In a wheel's hub reducer this plate closes the open end of a fixed frame and carries one of the wheel's two bearings, 80 × 100 × 10 mm, from z = +0.1 to −9.9. Its joint face (z = 0) lies on three frame posts with M5 threads on a 70 mm circle, 12° either side of 90°, 210° and 330°, and it is located by three 10 mm planet pins on a 60 mm circle at 30°, 150° and 270°, which end at z = −5.4. A 44 mm disc turns inside it from z = −0.4 to −5.4, and a fixed ring gear centres in it with a 60.97 mm spigot from z = −10.4 to −5.6; the bearing brings 1,000 N and each pin 450 N, all in grease, and 800 plates are needed a year.

The bearing seat and the ring gear's pilot must share one axis, so I turn the plate from C45 tube and cut the 80 mm seat and the 61 mm pilot in one chucking. The three pin holes are then bored to 10.03 mm, close enough to locate the plate without pressing.

A web 5.4 mm thick holds the pins. At 450 N the pressure is 450 / (10 × 5.4) = 8 MPa. The web's 45 mm bore leaves 0.5 mm round the turning disc.

Below the web the plate is a ring between 61 and 80 mm. The six 5.5 mm screw holes just fit in it, with 1.75 mm left to the pilot and 2.25 mm to the seat. The pin holes run on through the ring and open into the pilot, which still leaves 5 mm behind the bearing. The plate is 10.4 mm long overall, so it ends level with the start of the spigot.

CAD program (build123d, mm):

```python
"""End plate. The frame's outer half: located by the planet pins, it carries the outer bearing. Origin: the joint face"""

from math import cos, dist, radians, sin
from build123d import *

EDGE = 0.5
FINE = 0.3
PILOT_PLAY = 0.03
CLEARANCE = {2: 2.2, 2.5: 2.7, 3: 3.4, 4: 4.5, 5: 5.5, 6: 6.6}
MAIN_BORE, MAIN_D, MAIN_W = MAIN_BEARING = (80, 100, 10)  # 6816, with C3 clearance for its pressed outer ring
SEAL_LAND, _, SEAL_W = MAIN_SEAL = (85, MAIN_D, 6)
PIN2_D, PLANET2_BORE, FACE2 = NEEDLES2 = (10, 13, 16)
WASHER2 = (PIN2_D, 16, 1)
END_FLOAT = 0.1
PLANETS = 3
MODULE2 = 1.0
SUN2_TEETH = 30
PLANET2_TEETH = 30
ORBIT2 = MODULE2 * (SUN2_TEETH + PLANET2_TEETH) / 2
PLANET_ANGLE = 30  # first planet of each stage, from +x
WINDOW2 = FACE2 + 2 * (WASHER2[2] + END_FLOAT)
MAIN_GAP = 18  # between the main bearings
HUB_W = 57
BOLT_RELIEF = 4.5
COVER_T = 6
POST_PCD = 70
POST_SPREAD = 12
POST_ANGLES = [PLANET_ANGLE + 60 + 120 * k + s * POST_SPREAD for k in range(PLANETS) for s in (-1, 1)]
END_WEB = 5.4
END_BORE = 45
RING1_SPIGOT = 61
SHIM_T = 0.5
HUB_Z = COVER_T  # the cover stands proud of the wheel
RIM_Z = HUB_Z + HUB_W
INNER_MAIN_Z = RIM_Z - BOLT_RELIEF - SEAL_W - MAIN_W
STAGE2_Z = INNER_MAIN_Z - MAIN_GAP / 2
OUTER_MAIN_Z = INNER_MAIN_Z - MAIN_GAP - MAIN_W
POST_Z = STAGE2_Z - WINDOW2 / 2
RING1_Z = OUTER_MAIN_Z - SHIM_T


def broken(corners):
    """Corners (diameter, z) or (diameter, z, chamfer) of a turned section, as points (radius, z)."""
    points, out = [(c[0] / 2, c[1]) for c in corners], []
    for k, (corner, here) in enumerate(zip(corners, points)):
        if len(corner) == 2:
            out.append(here)
            continue
        for there in (points[k - 1], points[(k + 1) % len(points)]):
            share = corner[2] / dist(here, there)
            out.append(tuple(a + (b - a) * share for a, b in zip(here, there)))
    return out


def half_section(corners):
    """The half section of a turned piece, to revolve about Z."""
    with BuildSketch(Plane.XZ) as section:
        Polygon(*broken(corners), align=None)
    return section.sketch


def polar(radius, angle):
    return radius * cos(radians(angle)), radius * sin(radians(angle))


POST_SCREWS = [polar(POST_PCD / 2, a) for a in POST_ANGLES]
END_T = POST_Z - RING1_Z
END_PLATE_SECTION = [
    (RING1_SPIGOT, -END_T, EDGE), (MAIN_BORE, -END_T, FINE), (MAIN_BORE, 0, EDGE), (END_BORE, 0, FINE),
    (END_BORE, -END_WEB, FINE), (RING1_SPIGOT, -END_WEB)]

with BuildPart() as plate:
    revolve(half_section(END_PLATE_SECTION), Axis.Z)
    with PolarLocations(ORBIT2, PLANETS, PLANET_ANGLE):
        Hole((PIN2_D + PILOT_PLAY) / 2)
    with Locations(*POST_SCREWS):
        Hole(CLEARANCE[5] / 2)

result = plate.part
```
